This shaft carries a two-pole alternator rotor at 3,600 rpm and takes 24 N·m from a belt pulley. Positions run inward from the face where the pulley's hub stops. The pulley has a 20 mm bore, is 38 mm long, and is held by a 6 × 25 mm key and an M8 end bolt; its belt pulls sideways with about 800 N, 24 mm outside the datum. Ball bearings of 25 mm bore and 15 mm width start at 27 and 344 mm. The laminated core, 40 mm bore and 120 mm long, starts at 134 mm. A sheet-metal fan with a 36 mm bore sits at 304 mm, and slip rings, 20 mm bore and 28 mm long, at 374 mm. Two field wires must pass from the core under fan and bearing to the rings. 1,500 a year.

Everything is pushed on from one end or the other, so the diameters fall both ways from a 46 mm collar. The core stops against that collar, the fan and both bearings against lower shoulders.

The worst bending is at the pulley-side bearing. The belt acts 58.5 mm from its middle, which gives 47 N·m and about 30 MPa in the 25 mm section. C45 takes that easily at full reversal.

The shaft is 440 mm long, turned from bar between chuck and centre. The bearing seats are ground 0.01 mm over size. The seats for core, fan and slip rings are 0.08 mm over size and knurled, so they grip without keys. The pulley end gets a milled keyway and an M8 thread 22 mm deep, and ends 2 mm inside the pulley so the end washer clamps it. A 5 mm slot, 2.3 mm deep at the bearing, takes the field wires.

The model, in CadQuery:

```python
"""Rotor shaft, along Z with the pulley end down: z = 0 lies 69 mm inward from the face where the pulley's hub stops."""

import cadquery as cq

RAIL_Y = (185, 435)
CRANK_Y = 140  # on the engine's flywheel end
ROTOR_Y = RAIL_Y[0]
BELT_OUT = 48
PULLEY_W = 28
HUB_L = 10
BELT_Y = CRANK_Y - BELT_OUT
KEY = 6
KEY_L = 25
KEY_FLOOR = 6.5
END_D = 20
END_L = 36
STACK = 120
CORE_D, BODY_D, SHOULDER_D, SEAT_D = 40, 38, 32, 25
BEARING_W = 15
SPAN = RAIL_Y[1] - RAIL_Y[0]
SEAT = (SPAN - STACK) / 2  # from a carrier's face to the stack
NOSE = 50
NOSE_LIP = 8
CUP_FLOOR = 8
WAVE = 2
VENT_FAN_Z = SPAN - CUP_FLOOR - 7
VENT_FAN_BORE = 36


def turned(profile):
    """Revolves corners (radius, z) about Z."""
    return cq.Workplane("XZ").polyline(profile).close().revolve(360, (0, 0, 0), (0, 1, 0))


def steps(z, *lengths):
    """The outline of a shaft from z on, through (diameter, length) steps, with chamfered ends; a third size is a lead-in."""
    outline = []
    for d, length, *lead in lengths:
        outline += [(d / 2 - lead[0] / 2, z), (d / 2, z + lead[0])] if lead else [(d / 2, z)]
        z += length
        outline.append((d / 2, z))
    (r0, z0), (r1, z1) = outline[0], outline[-1]
    return [(0, z0), (r0 - 1, z0), (r0, z0 + 1), *outline[1:-1], (r1, z1 - 1), (r1 - 1, z1), (0, z1)]


def keyway(z, length=KEY_L, width=KEY, floor=KEY_FLOOR):
    """A slot along a shaft, on the +x side."""
    return cq.Workplane("YZ", origin=(floor, 0, z)).slot2D(length, width, 90).extrude(END_D)


SHAFT_START = BELT_Y + PULLEY_W / 2 + HUB_L - END_L - ROTOR_Y
BEARING_Z = (NOSE_LIP - NOSE, SPAN + NOSE - NOSE_LIP - WAVE - BEARING_W)
ROTOR_SHAFT = steps(SHAFT_START, (END_D - 0.03, END_L), (SEAT_D + 0.01, BEARING_Z[0] + BEARING_W - SHAFT_START - END_L), (SHOULDER_D, 4),
                    (BODY_D, SEAT - BEARING_Z[0] - BEARING_W - 4), (CORE_D + 0.08, STACK, 0.8), (46, 6), (BODY_D, VENT_FAN_Z - SEAT - STACK - 6),
                    (VENT_FAN_BORE + 0.08, 14), (SHOULDER_D, BEARING_Z[1] - VENT_FAN_Z - 14), (SEAT_D + 0.01, BEARING_W + WAVE + NOSE_LIP + 5), (END_D + 0.08, 30))
END_TAP = 22  # M8
LEADS_W, LEADS_R, LEADS_Z = 5, END_D / 2 + 0.2, (VENT_FAN_Z - 10, SPAN + NOSE + 5)  # the slot that takes the field leads under fan and bearing

result = (
    turned(ROTOR_SHAFT)  # the seats of core, fan and slip rings are knurled
    .cut(cq.Workplane("XY", origin=(0, 0, SHAFT_START)).circle(8 / 2).extrude(END_TAP))
    .cut(keyway(SHAFT_START + END_L / 2))
    .cut(keyway(sum(LEADS_Z) / 2, LEADS_Z[1] - LEADS_Z[0] + LEADS_W, LEADS_W, LEADS_R))
)
```
